Beside a diffusion pump stands a small upright can in which oil vapour condenses before the backing line. This part carries the cooling water round it and on to the outlet.

- Can: 76 mm outside, straight wall from 152 to 307 mm above the pump's base. The pump is behind it.
- A 28 mm side arm joins the can's rear at height 170.
- Water arrives in a 10 × 1 mm tube at height 213, 46 mm left of the can's axis and 9 mm behind it, heading forward and 12° to the right. A sleeve 12 mm long, bored 10.1 mm, makes the joint.
- Water leaves at the front toward the right, through a compression coupling for 10 mm tube that takes in 14 mm.
- Flow 130 l/h at up to 5 bar; good thermal contact with the can.
- Yearly need: 300.

Both joints are made for 10 mm tube, so this is one length of 10 × 1 mm stainless 304, CNC bent, with no joint on the can.

An 18 mm straight start fits the sleeve and meets the can at a tangent. The tube then winds 708° at a centreline radius of 43.05 mm, which leaves 0.05 mm to the wall for brazing. That radius is over four tube diameters. A pitch of 40 mm lifts it 79 mm, to height 292, so it stays on the straight wall. It starts well above the side arm and never has to cross it.

A last flat quarter turn brings the tube to the front, pointing right. The straight outlet is 96 mm long, which holds the coupling and its nut clear of the windings, with room for spanners.

CAD program (build123d, mm):

```python
"""Condenser coil. The origin is the middle of the tube's inlet end; x runs along the straight start, y toward the can's axis, z up."""

from itertools import accumulate
from math import cos, radians, sin
from build123d import *

WALL = 2
BORE_R = 77.5
BARREL_R = BORE_R + WALL
CAN_Y = -160
CAN_R = 38
PIPE_D, PIPE_WALL, BRAZE = 10, 1, 0.05
LIE = PIPE_D / 2 + BRAZE  # from a wall to the middle of the pipe on it
TAIL_ANGLE = 12
CAN_PITCH, OUTLET_L = 40, 96
STUB = 8


def advance(move):
    word, size, *bend = move
    if word != "BEND":
        return Pos(size, 0, 0) if word == "FEED" else Rot(size, 0, 0)
    r, pitch = bend
    return Pos(0, r, pitch * size / 360) * Rot(0, 0, size) * Pos(0, -r, 0)


def stations(moves, start=Location()):
    return list(accumulate(moves, lambda place, move: place * advance(move), initial=start))


COIL_R = BARREL_R + LIE
CAN_COIL_R = CAN_R + LIE
TAIL_R = (CAN_COIL_R - (CAN_Y + COIL_R) * sin(radians(TAIL_ANGLE))) / (1 + sin(radians(TAIL_ANGLE)))
TAIL_L = (-CAN_Y - COIL_R - TAIL_R) * cos(radians(TAIL_ANGLE)) - STUB
CONDENSER_COIL = [("FEED", TAIL_L), ("BEND", 720 - TAIL_ANGLE, CAN_COIL_R, CAN_PITCH), ("BEND", 90, CAN_COIL_R, 0), ("FEED", OUTLET_L)]
ALONG = Rot(0, 90, 0)


def pipe_section(place, d=PIPE_D, wall=PIPE_WALL):
    with BuildSketch(Plane(place * ALONG)) as section:
        Circle(d / 2)
        Circle(d / 2 - wall, mode=Mode.SUBTRACT)
    return section.sketch


def pipe_path(word, size, r=0, pitch=0):
    if word == "FEED":
        return Edge.make_line((0, 0, 0), (size, 0, 0))
    arc = Edge.make_helix(pitch, pitch * size / 360, r) if pitch else Edge.make_circle(r, start_angle=0, end_angle=size)
    return Pos(0, r) * Rot(0, 0, -90) * arc


def make_pipe(moves, *size):
    with BuildPart() as part:
        lengths = [sweep(pipe_section(place, *size), place * pipe_path(*move), is_frenet=True, mode=Mode.PRIVATE).solid()
                   for move, place in zip(moves, stations(moves)) if move[0] != "TURN"]
        add(lengths[0].fuse(*lengths[1:], glue=True, tol=0.001), clean=False)
    return part.part


result = make_pipe(CONDENSER_COIL)
```
